The footplate of a wheelchair legrest sits on a tube that telescopes inside the leg tube. Two opposite studs keep the inner tube from turning; this is the inboard one.

From the tubes' common axis:

- Leg tube: 11 mm outside radius, 9.3 mm inside, with a 3.9 mm hole for the stud.
- Inner tube: 9 mm radius, with a lengthwise keyway 4 mm wide whose floor is at 7.6 mm.
- The inner tube slides 100 mm and must never jam on the stud.
- The foot's main load runs along the tubes. The stud resists only the turning of the footplate with the leg level, about 0.5 Nm shared by the pair.
- Legs and clothing brush past the outside.
- It stays in the leg tube for life. 20,000 a year.

Half of 0.5 Nm at a radius of about 8.5 mm is 30 N, so fit matters here and strength doesn't.

The stem is 3.8 mm across and leaves 0.2 mm of play in the keyway. It is 3 mm long under the head, so its tip lies 8 mm from the axis: 1 mm inside the keyway and 0.4 mm clear of the floor. A 0.3 mm radius on the tip helps the tube slide on.

The head is 9 mm across and 1.5 mm high. It sets the stem's depth against the outside of the leg tube and gives the weld room. Its top is domed down to a 0.6 mm edge, so clothing slides over it along the tube and across. A flat seat would touch the round tube only along its crown, and the head's edge would stand 1 mm off at both sides and catch. So the head's sides come down 1 mm, top and seat alike: the seat is hollowed to the tube's 11 mm radius and the edge stands 0.6 mm high all round. The stem is 3 mm long from the seat's crown: a hollow merely cut into a flat-seated head of this height would break through its edge and let the stem down onto the keyway's floor. The seat also needs two projections 0.5 mm high that melt as the head is welded down, under an electrode shaped to the head's top so that it holds the stud in line with the tube. The model still lacks these projections.

C10C steel suits cold heading and projection welding. With no undercut, the stud comes off the header finished, hollowed seat included; it is powder coated with the leg tube. A soft plug in the tube's lower end must cover the stems meanwhile: they sit only 14 mm inside it, and 0.06 to 0.1 mm of powder on each side would take most or all of the 0.2 mm of play.

The model, in CadQuery:

```python
"""Domed stud. The crown of the head's seat is at z = 0 and the stem points to -z; the tubes' axis runs along x at z = -11."""

import cadquery as cq

TUBE_R = 11  # the leg tube's outside
STUD_DOME = (9, 1.5)
STUD_SPINDLE = (10.4, 6.4)  # half length and radius; it domes the head and leaves the edge 0.6 high all round
STUD_D, STUD_LENGTH = 3.8, 3


def outline(corners):
    """A face through corners (x, y) or (x, y, radius)."""
    points = [c[:2] for c in corners]
    face = cq.Sketch().polygon([*points, points[0]])
    for c in corners:
        if len(c) > 2:
            corner = cq.selectors.NearestToPointSelector((c[0], c[1], 0))
            face = face.vertices(corner).fillet(c[2]).reset()
    return face


# The stem starts inside the head
STUD_STEM = [(0, STUD_DOME[1] / 2), (STUD_D / 2, STUD_DOME[1] / 2), (STUD_D / 2, -STUD_LENGTH, 0.3), (0, -STUD_LENGTH)]

# The spindle lies along the tube and curves more across it, so the head's top comes down with its seat
spindle = (
    cq.Workplane("XY", origin=(0, 0, STUD_DOME[1] - STUD_SPINDLE[1]))
    .moveTo(STUD_SPINDLE[0], 0)
    .threePointArc((0, STUD_SPINDLE[1]), (-STUD_SPINDLE[0], 0))
    .close()
    .revolve(360, (0, 0, 0), (1, 0, 0))
)
leg_tube = (
    cq.Workplane("YZ", origin=(-STUD_DOME[0], 0, -TUBE_R))
    .circle(TUBE_R)
    .extrude(2 * STUD_DOME[0])
)
head = (
    cq.Workplane("XY", origin=(0, 0, -STUD_LENGTH))
    .circle(STUD_DOME[0] / 2)
    .extrude(2 * STUD_LENGTH)
    .intersect(spindle)
    .faces(">Z")
    .edges()
    .fillet(0.3)
    .cut(leg_tube)
)
stem = (
    cq.Workplane("XZ")
    .placeSketch(outline(STUD_STEM))
    .revolve(360, (0, 0, 0), (0, 1, 0))
)

result = head.union(stem)
```
